We need the insulating body of an overhead-line disc insulator, 500,000 a year, and crews must see from the ground when one is damaged. Its skirt rests on a soft ring, 80 mm across, on a metal cap of 86 mm, and from that face its head reaches into the cap's bell, which is 62.5 mm deep with a 66 mm mouth; a steel pin with a 29 mm end stands inside the head, its end 45.5 mm deep on a 2 mm pad, and mortar at least 2 mm thick fills both gaps and carries 120 kN through this part. The surface path from cap to pin mortar, which ends 9 mm beyond the ring face, must be at least 300 mm within a 280 mm disc, and a 100 kV lightning impulse must not puncture the head.

Pad and pin put the bore's floor 47.5 mm deep. A 12 mm wall then brings the head to 59.5 mm and leaves 3 mm of mortar under the bell's roof. The head is 60 mm across and passes the 66 mm mouth; its 36 mm bore, threaded 1.2 mm deep, leaves 2.3 mm round the pin. Five grooves, up to 1 mm deep, key the outer mortar and leave at least 11 mm of glass. Puncture strength still needs a test.

A flat disc of 280 mm would give only about 230 mm of surface. Two ribs under a 255 mm disc give about 330 mm.

It is soda-lime glass, pressed, then toughened so that a damaged skirt shatters and shows; no cutting can follow. The ribs have 3° of draft and round tips and roots so that they leave the plunger. The skirt is about 10 mm thick and the rim 11, close to the head's 12, which helps an even quench.

The model, in CadQuery:

```python
"""Shell. Z is its axis; the face that rests on the ring is at Z = 98, the head reaches down from it
to Z = 38.5, and the ribs point up."""

from math import radians, tan
import cadquery as cq

DISC_D = 255
SEAT_Z = 8
ROOM_H = 22.5
FLOOR_Z = SEAT_Z + ROOM_H
CAP_H = 96
BEAD_R = 43
WEB = 5
BELL_Z = FLOOR_Z + WEB
RING_T = 2
HEAD_R, HEAD_WALL, HEAD_CORNER, CEMENT_BED = 30, 12, 15, 3
GROOVES, GROOVE_PITCH, GROOVE_DEPTH, GROOVE_Z = 5, 7, 1, 58  # key the cement
KNEE_R, KNEE_Z = 100, 104  # the skirt's smooth side
RIM_T, RIM_FOOT, RIM_FLOOR, RIM_Z = 11, 115, 121, 131.5
RIB_T, RIB_TIP, RIB_ROOT, RIB_DRAFT = 6.5, 3, 4, 3
RIBS = [(60, 136.5, 109, 110), (92, 147.5, 113, 114.5)]  # radius, top, floor inside, floor outside
COLLAR_ID, COLLAR_OD, COLLAR_FOOT, COLLAR_Z = 39, 58, 109, 116.5
HEAD_Z = BELL_Z + CEMENT_BED
BORE_R, BORE_Z = HEAD_R - HEAD_WALL, HEAD_Z + HEAD_WALL
SKIRT_Z = CAP_H + RING_T


def outline(points):
    """A face through the points (r, z); a third number rounds that corner."""
    corners = [p[:2] for p in points]
    sketch = cq.Sketch().polygon(corners + corners[:1])
    for r, z, radius in (p for p in points if len(p) == 3):
        sketch = sketch.vertices(cq.selectors.NearestToPointSelector((r, z, 0))).fillet(radius).reset()
    return sketch


def rib(r, top, floor_in, floor_out):
    """The corners of a drafted rib, from the inside outward."""
    inner, outer, lean = r - RIB_T / 2, r + RIB_T / 2, tan(radians(RIB_DRAFT))
    return [(inner - lean * (top - floor_in), floor_in, RIB_ROOT), (inner, top, RIB_TIP),
            (outer, top, RIB_TIP), (outer + lean * (top - floor_out), floor_out, RIB_ROOT)]


HEAD = [(0, HEAD_Z), (HEAD_R, HEAD_Z, HEAD_CORNER),
        *[(HEAD_R - GROOVE_DEPTH * (k % 2), GROOVE_Z + k * GROOVE_PITCH / 2, 3) for k in range(2 * GROOVES + 1)],
        (HEAD_R, SKIRT_Z, 4)]
SKIRT = [(BEAD_R + 2, SKIRT_Z, 60), (KNEE_R, KNEE_Z, 100), (DISC_D / 2, RIM_FOOT, 16), (DISC_D / 2, RIM_Z, 5)]
BORE = [(0, BORE_Z), (BORE_R, BORE_Z, HEAD_CORNER - HEAD_WALL), (BORE_R, SKIRT_Z, 20), (COLLAR_ID / 2, COLLAR_Z, 4)]
RIBBED = [(COLLAR_OD / 2, COLLAR_Z, 4), (COLLAR_OD / 2 + 2, COLLAR_FOOT, RIB_ROOT),
          *[corner for sizes in RIBS for corner in rib(*sizes)],
          (DISC_D / 2 - RIM_T - 2, RIM_FLOOR, 7), (DISC_D / 2 - RIM_T, RIM_Z, 5)]
points = HEAD + SKIRT + (BORE + RIBBED)[::-1]

section = outline(points)
result = cq.Workplane("XZ").placeSketch(section).revolve(360, (0, 0, 0), (0, 1, 0))
```
